- Last gear and output shaft of a micro servo; turns 90° each way. 200,000 a year.
- Datum: underside of its teeth, z = 0.
- Driven by an 8-tooth pinion 4.2 mm away: module 0.25, 20°, tip 2.68 mm, teeth 0.46 mm thick, z = -0.2 to 2.5. Reduction about 3.1:1. That pinion's wheel lies below z = -0.2.
- Rests on a gear whose top is at z = -0.04.
- Turns a 0.8 mm potentiometer shaft that reaches z = 2.2, with a flat 0.25 mm from its axis over the last 1.3 mm, facing away from the pinion at mid-travel. No thrust may reach it.
- Nylon cover: ceiling at z = 2.99, 3.94 mm bearing from there to 3.84, inside radius 3.45. Two stop blocks hang down to z = 2.54, at radii 2.35 to 3.5, with 210° between their faces, centred opposite the pinion.
- Horn: 3.9 mm bore, 28 splines, 1 mm screw.
- 19.6 N·mm and 2 N sideways on the horn; up to 28 N·mm against a stop.

Gear, stop, journal and spline all turn together, so I mould them as one piece in acetal, which runs well against the greased nylon bearing.

There are 25 teeth, 2.45 mm wide and 6.7 mm over the tips. Little more than the half facing the pinion ever meshes. The 30° stop lug therefore stands on the far teeth, where it fills the gaps; 210° less 30° gives the 180° of travel. A 4.5 mm shoulder ends at 2.95 mm, 0.04 mm below the ceiling.

The 3.9 mm shaft stays smooth through the bearing and carries its 28 splines only above it, for 2.45 mm. A 0.8 mm pilot takes the horn screw.

The pocket for the potentiometer is keyed by a flat and 2.4 mm deep, 0.2 mm more than the shaft reaches, so its tip never bottoms. It is round at the mouth, where the shaft bends most. A 1.1 mm deep groove in the underside cores out the thick middle and leaves a 2.6 mm hub to bear on the gear below.

CAD program (build123d, mm):

```python
"""Output gear."""

from collections import namedtuple
from math import acos, cos, degrees, hypot, pi, radians, sin, tan
from build123d import *

DRAFT = 0.5
LEAN = tan(radians(DRAFT))
FIT = 0.03
LEAD_IN = 0.08
MOTOR_SPACING, PIN_SPACING = 3.9, 4.2
PINION, WHEEL = 0, 1
Stage = namedtuple("Stage", "module teeth tip_d pinion_tooth centres")  # the pinion's tooth is so thick on its pitch circle
STAGES = [Stage(0.15, (8, 44), (1.66, 6.76), 0.32, MOTOR_SPACING),
          Stage(0.15, (11, 45), (2.1, 6.9), 0.29, PIN_SPACING),
          Stage(0.2, (9, 33), (2.32, 6.83), 0.34, PIN_SPACING),
          Stage(0.25, (8, 25), (2.68, 6.7), 0.46, PIN_SPACING)]
PRESSURE_ANGLE, BACKLASH = 20, 0.02
TIP_ROOM, ROOT_ROUND = 0.25, 0.45  # in modules
END_PLAY = 0.04
PRESS = 0.02
GEAR1_FACE, GEAR2_FACE, GEAR3_FACE, OUTPUT_FACE = 0.6, 0.6, 1.1, 2.45
GEAR1_Z = 0.12
WHEEL_GAP = 0.2
GEAR2_Z = GEAR1_Z + GEAR1_FACE + WHEEL_GAP
GEAR3_Z = GEAR2_Z + GEAR2_FACE + WHEEL_GAP + END_PLAY
OUTPUT_Z = GEAR3_Z + GEAR3_FACE + WHEEL_GAP
COVER_WALL = 0.45
BOSS_Z = 6.5
COLLAR_H = 0.4
CEILING_Z = BOSS_Z - COVER_WALL
SHAFT_D = 3.9
SHAFT_TOP_Z = 9.35
SHAFT_END_R = 0.5
SPLINES, SPLINE_DEPTH, SPLINE_GAP = 28, 0.12, 0.28
PILOT_D, PILOT_DEPTH = 0.8, 2.9  # for a 1 mm horn screw
SHOULDER_D, LUG_R, LUG_HALF = 4.5, 3.25, 15
HUB_D, RIM_D, CORING_DEPTH, CORING_LEAN = 2.6, 4.4, 1.1, 0.05
INNER_R = 0.3
POT_SHAFT_D = 0.8
POT_KEY = 0.25
POT_KEY_L = 1.3
POT_GRIP_L = 2.2  # in the output gear; the shaft stays round where it enters, for there it bends most
POT_TIP_ROOM = 0.2
TO_MOTOR = 270
UP = (Align.CENTER, Align.CENTER, Align.MIN)


def level(z):
    return Plane.XY.offset(z)


def polar(r, angle):
    return r * cos(radians(angle)), r * sin(radians(angle))


def sector(r0, r1, start, end):
    with BuildSketch() as area:
        with BuildLine():
            CenterArc((0, 0), r0, start, end - start)
            CenterArc((0, 0), r1, start, end - start)
            for angle in (start, end):
                Line(polar(r0, angle), polar(r1, angle))
        make_face()
    return area.sketch


def involute(angle):
    return tan(angle) - angle


def teeth_outline(stage, gear, facing):
    """Involute teeth with full round roots. Toward its mate, in the direction that it is facing, a pinion has a tooth and a wheel a gap."""
    alpha, teeth = radians(PRESSURE_ANGLE), stage.teeth[gear]
    base_r = stage.module * teeth / 2 * cos(alpha)
    tip_r = stage.tip_d[gear] / 2
    root_r = stage.centres - stage.tip_d[1 - gear] / 2 - TIP_ROOM * stage.module
    foot_r = max(base_r, root_r + ROOT_ROUND * stage.module)
    step = 360 / teeth
    # half of a tooth on the base circle; the wheel's fills the pinion's gap but for the backlash
    half = stage.pinion_tooth / stage.module / stage.teeth[PINION] + involute(alpha)
    if gear == WHEEL:
        working = acos(stage.module * sum(stage.teeth) / 2 * cos(alpha) / stage.centres)
        half = (pi - BACKLASH / stage.module - stage.teeth[PINION] * half + sum(stage.teeth) * involute(working)) / teeth

    arcs = 1 if gear == WHEEL else 2
    first, last = (base_r * tan(acos(base_r / r)) for r in (foot_r, tip_r))
    radii = [hypot(base_r, first + (last - first) * (k / 2 / arcs) ** 0.7) for k in range(2 * arcs + 1)]
    flank = [(r, degrees(half - involute(acos(base_r / r)))) for r in radii]
    with BuildSketch() as outline:
        with BuildLine():
            for k in range(teeth):
                at = facing + step * (k + 0.5 if gear == WHEEL else k)
                rising, falling = ([polar(r, at + side * a) for r, a in flank] for side in (-1, 1))
                for start in range(0, 2 * arcs, 2):
                    ThreePointArc(*rising[start:start + 3])
                    ThreePointArc(*falling[start:start + 3])
                Line(rising[-1], falling[-1])
                ThreePointArc(falling[0], polar(root_r, at + step / 2), polar(foot_r, at + step - flank[0][1]))
        make_face()
    return outline.sketch


def core_pin(d, depth, lean=LEAN):
    """A moulded hole along +z: d at its middle, drafted, with a lead-in at its mouth."""
    r, slim = d / 2, depth * lean / 2
    with BuildPart() as pin:
        with BuildSketch(Plane.XZ):
            Polygon((0, 0), (r + slim + LEAD_IN, 0), (r + slim, LEAD_IN), (r - slim, depth), (0, depth), align=None)
        revolve(axis=Axis.Z)
    return pin.part


def keyed_bore(d, key, depth, round_l):
    """A press fit along +z: a lead-in, a round length, and a ramp up to the flat."""
    r, flat = (d - PRESS) / 2, key - PRESS / 2
    with BuildPart() as bore:
        Cylinder(r, depth, align=UP)
        Cone(r + LEAD_IN / 2, r, LEAD_IN / 2, align=UP)
        with BuildSketch(Plane.YZ):
            Polygon((r + FIT, round_l - FIT), (r + FIT, depth), (flat, depth), (flat, round_l + r - flat), align=None)
        extrude(amount=r, both=True, mode=Mode.SUBTRACT)
    return bore.part


shoulder, journal, top = CEILING_Z - END_PLAY - OUTPUT_Z, BOSS_Z + COLLAR_H - OUTPUT_Z, SHAFT_TOP_Z - OUTPUT_Z
with BuildPart() as gear:
    extrude(teeth_outline(STAGES[3], WHEEL, TO_MOTOR), OUTPUT_FACE)
    # thrust shoulder, and a stop lug that stands on teeth which never mesh
    with BuildSketch():
        Circle(SHOULDER_D / 2)
        add(sector(SHAFT_D / 2, LUG_R, 90 - LUG_HALF, 90 + LUG_HALF))
    extrude(amount=shoulder)
    with Locations((0, 0, shoulder)):
        Cylinder(SHAFT_D / 2, top - shoulder, align=UP)
    fillet(gear.edges().sort_by(Axis.Z)[-1], SHAFT_END_R)
    # spline for the 3.9 mm micro servo horn
    with BuildSketch(level(journal)):
        with PolarLocations(SHAFT_D / 2, SPLINES):
            Polygon((-SPLINE_DEPTH, 0), (SPLINE_DEPTH, -SPLINE_GAP), (SPLINE_DEPTH, SPLINE_GAP), align=None)
    extrude(amount=top - journal, mode=Mode.SUBTRACT)
    with Locations(Location((0, 0, top), (180, 0, 0))):
        add(core_pin(PILOT_D, PILOT_DEPTH), mode=Mode.SUBTRACT)
    # keyed pocket, deeper than the potentiometer's shaft, and coring round the hub that bears on gear 2
    add(keyed_bore(POT_SHAFT_D, POT_KEY, POT_GRIP_L + POT_TIP_ROOM, POT_GRIP_L - POT_KEY_L + POT_TIP_ROOM), mode=Mode.SUBTRACT)
    with BuildSketch(Plane.XZ) as coring:
        Polygon((HUB_D / 2, 0), (RIM_D / 2, 0), (RIM_D / 2 - CORING_LEAN, CORING_DEPTH), (HUB_D / 2 + CORING_LEAN, CORING_DEPTH), align=None)
        fillet(coring.vertices().group_by(Axis.Y)[-1], INNER_R)
    revolve(axis=Axis.Z, mode=Mode.SUBTRACT)

result = gear.part
```
